In an electric actuator two ball bearings carry the screw's thrust. This piece holds their outer rings in the block. Datum: front face of the bearings, measured forwards.
- Outer ring: 32 mm outside; its seal begins inside 25.2 mm.
- Block: plain 34.5 mm bore from 0 to 2 mm, 36.4 mm relief to 7 mm, then M36 x 1.5 thread to its face at 14 mm.
- A collar 18 mm across and 8 long turns inside, followed by the 16 mm screw.
- A rubber stop ring, 32 mm outside and 22 inside, is glued on the front, its back face at 14 mm.
- Pull on the bearings: 5,340 N at most.
- It must be tightened from the front, before the stop is glued on.
- 250 a year.

A threaded ring takes up the bearings' width tolerance, which a fixed shoulder can't. It is turned from free-cutting steel, with nose and thread in one chucking so that the nose presses squarely.

The thread is 7 mm long with a 1.1 mm lead-in. Over 5.9 mm of full thread, 5,340 N gives about 16 MPa in shear, taking half the cylinder as solid. Behind it a 31.6 mm nose passes the relief and the plain bore and reaches the outer ring. A 26.5 mm recess, 1 mm deep, keeps it off the seal.

The 22 mm bore clears the turning collar by 2 mm all round. At 14 mm long, the ring ends about level with the block. Four 3 mm holes on a 28 mm circle take a pin spanner, and the rubber stop then covers them.

The part in CadQuery (millimetres):

```python
"""Bearing retainer. Threaded ring that clamps the outer rings; z = 0 is the front face, with the pin holes, and z runs back to the bearings"""

import cadquery as cq

RELIEF_DEPTH = 1.1
FINE_EDGE = 0.3
PIN_HOLE_D, PIN_HOLE_DEPTH = 3, 4  # for pin spanners
SHOULDER_BORE = 26.5
RETAINER_L, RETAINER_THREAD, RETAINER_THREAD_L, RETAINER_BORE = 14, 36, 7, 22
RETAINER_NOSE_D, RETAINER_RECESS, RETAINER_PIN_CIRCLE = 31.6, 1, 28


def half_section(*outline):
    """The half section of a round piece, from (diameter, z) corners."""
    return cq.Workplane("XZ").polyline([(d / 2, z) for d, z in outline]).close()


length, lead_in = RETAINER_L, RETAINER_THREAD - 2 * RELIEF_DEPTH
ring = half_section(
    (RETAINER_BORE, 0),
    (RETAINER_THREAD, 0),
    (RETAINER_THREAD, RETAINER_THREAD_L - RELIEF_DEPTH),
    (lead_in, RETAINER_THREAD_L),
    (RETAINER_NOSE_D, RETAINER_THREAD_L),
    (RETAINER_NOSE_D, length - FINE_EDGE),
    (RETAINER_NOSE_D - 2 * FINE_EDGE, length),
    (SHOULDER_BORE, length),
    (SHOULDER_BORE, length - RETAINER_RECESS),
    (RETAINER_BORE, length - RETAINER_RECESS),
).revolve(360, (0, 0, 0), (0, 1, 0))

pin_holes = (
    cq.Workplane("XY")
    .polarArray(RETAINER_PIN_CIRCLE / 2, 0, 360, 4)
    .circle(PIN_HOLE_D / 2)
    .extrude(PIN_HOLE_DEPTH)
)

result = ring.cut(pin_holes)
```
